- Upright in the middle of a steel cabinet's side, dividing two service openings.
- It stands between a lower and an upper rail, 300 mm apart. Both are 70 mm wide; its outer face is flush with theirs.
- The corner posts are 1260 mm apart. Each opening must stay at least 590 mm wide.
- A door's lock catch has a flat foot, 40 mm high, that sits on the upright's side from 22 to 45 mm behind the outer face. Either side may carry one.
- Load: 600 N from the structure above, plus 1000 N when someone leans on it.
- Indoors, with lint.
- 600 a year.

The load is small: 1600 N on about 445 mm² is under 4 MPa. What matters is a straight post with flat sides for the lock catches.

I use S235 square tube, 60 × 60 × 2 mm, sawn to 300 mm and welded to both rails. It leaves two openings of 600 mm. Its outside corners have a 4 mm radius, so each side is flat from 4 to 56 mm behind the face, and the catch's foot at 22 to 45 mm lies fully on it.

Welding closes both ends, so the trapped air needs a way out. One 4.5 mm hole halfway up a single wall vents it, and that wall is turned into the cabinet.

CAD program (CadQuery, mm):

```python
"""Mullion."""

import cadquery as cq

SMALL_POST = 60
MID_Z = 400
TOP_Z = 740
TOP_RAIL_H = 40
LOWER_H = TOP_Z - TOP_RAIL_H - MID_Z


def box_tube(w, h, wall, length):
    bore = (
        cq.Workplane("XY")
        .box(w - 2 * wall, h - 2 * wall, length)
        .edges("|Z")
        .fillet(wall)
    )
    return cq.Workplane("XY").box(w, h, length).edges("|Z").fillet(2 * wall).cut(bore)


size = SMALL_POST
length = LOWER_H

tube = box_tube(size, size, 2, length)
tube = (
    tube.copyWorkplane(cq.Workplane("XZ", origin=(0, -size / 2, 0)))
    .circle(4.5 / 2)
    .cutBlind(-2)  # weld vent
)

result = tube
```
